Under a moving stage plate hangs a slotted optical sensor that finds the wafer-loading position; design the piece that carries it. Take the plate's underside as z = 0. Two M3 screws come down through the plate at x = 0, y = ±20 mm. The sensor's flat back sits at x = −5 mm, facing −x, with its centre at z = −19.5 mm and M3 screws at y = ±9.5 mm. Its solder pins stick out of the middle of its back, and a 3 mm cable must leave on the +x side through an M6 × 1 gland with 4.5 mm of thread. A guide bar fills the space beyond x = −5.5 mm down to z = −10 mm. Two of its M3 preload screws, at y = ±12.5 mm and z = −3 mm, must stay reachable with a key from +x. Loads are only a tug on the cable. Yearly need: 100.

The sensor, the gland and the plate screws all want threads in different faces, so a solid block suits better than folded sheet. I mill it from 6061-T6, 10 × 60 × 32 mm.

The thickness comes from the cable's path. A pocket 10 mm across and 5 mm deep takes the sensor's pins, and the remaining 5 mm holds the gland's 4.5 mm of thread. The pocket still leaves 3 mm of metal to the sensor's screw threads.

The block would hide two of the guide bar's preload screws. Two 3.4 mm holes run straight through it at y = ±12.5 mm, so a key reaches them with the sensor in place. The threads for the plate and sensor are M3, 7 mm deep. The lower end also has three spare M4 threads.

CAD program (build123d, mm):

```python
"""Sensor bracket."""

from build123d import *

def grid(xs, ys):
    return [(x, y) for x in xs for y in ys]


def both(size, middle=0):
    return (middle - size, middle + size)


def row(count, pitch, middle=0):
    return [middle + (k - (count - 1) / 2) * pitch for k in range(count)]


PITCH = {1.6: 0.35, 2: 0.4, 2.5: 0.45, 3: 0.5, 4: 0.7, 5: 0.8, 6: 1, 12: 1, 16: 1, 35: 1}
CLEAR = {2: 2.4, 2.5: 2.9, 3: 3.4, 4: 4.5}
SHEET = 1
BASE_Z = 29
BASE_T = 13
GAP = 1
MID_Z = BASE_Z + BASE_T + GAP
WAY_PITCH = 25
Y_WAY_L = 200
Y_WAY_ROW = row(Y_WAY_L // WAY_PITCH, WAY_PITCH)
BAR_T = 10
Y_PRELOAD = grid([*Y_WAY_ROW[1:-1], *both(92)], [7])
VANE_BAR_T = 5
POST_AT, POST_T, POST_L, POST_H = (111.5, 0), 10, 60, 32
POST_SCREWS = grid([0], both(20))
POST_SPARES = grid([0], (-10, 10, 24))
POST_KEY_HOLES = [(y - POST_AT[1], z - BAR_T) for y, z in Y_PRELOAD if abs(y - POST_AT[1]) < POST_L / 2]  # to the preload screws
PIN_ROOM, GLAND_THREAD = (10, 5), 6  # round the sensor's pins; M6
BEAM_Z = BASE_Z - VANE_BAR_T - SHEET / 2 - MID_Z
SENSOR_SCREWS = both(9.5)


def facing(way, level, points):
    """Places on the face that looks along way ("+x" to "-z"); the points give the other two axes."""
    k, sign = "xyz".index(way[1]), int(way[0] + "1")
    return [Plane((*p[:k], level, *p[k:2]), z_dir=[sign * (n == k) for n in range(3)]).location for p in points]


DOWN = (Align.CENTER, Align.CENTER, Align.MAX)


def sunk(d, depth):
    Cylinder(d / 2, depth, align=DOWN, mode=Mode.SUBTRACT)


def tapped(d, depth):
    """A blind thread and its tap drill."""
    sunk(d, depth)
    sunk(d - PITCH[d], depth + 1.6 * PITCH[d])


with BuildPart() as bracket:
    Box(POST_T, POST_L, POST_H, align=DOWN)
    with Locations(facing("+z", 0, POST_SCREWS) + facing("-x", -POST_T / 2, grid(SENSOR_SCREWS, [BEAM_Z]))):
        tapped(3, 7)
    with Locations(facing("-z", -POST_H, POST_SPARES)):
        tapped(4, 7)
    with Locations(facing("-x", -POST_T / 2, [(0, BEAM_Z)])):  # the sensor's pins and cable
        CounterBoreHole(GLAND_THREAD / 2, PIN_ROOM[0] / 2, PIN_ROOM[1])
    with Locations(facing("+x", 0, POST_KEY_HOLES)):
        Hole(CLEAR[3] / 2)

result = bracket.part
```
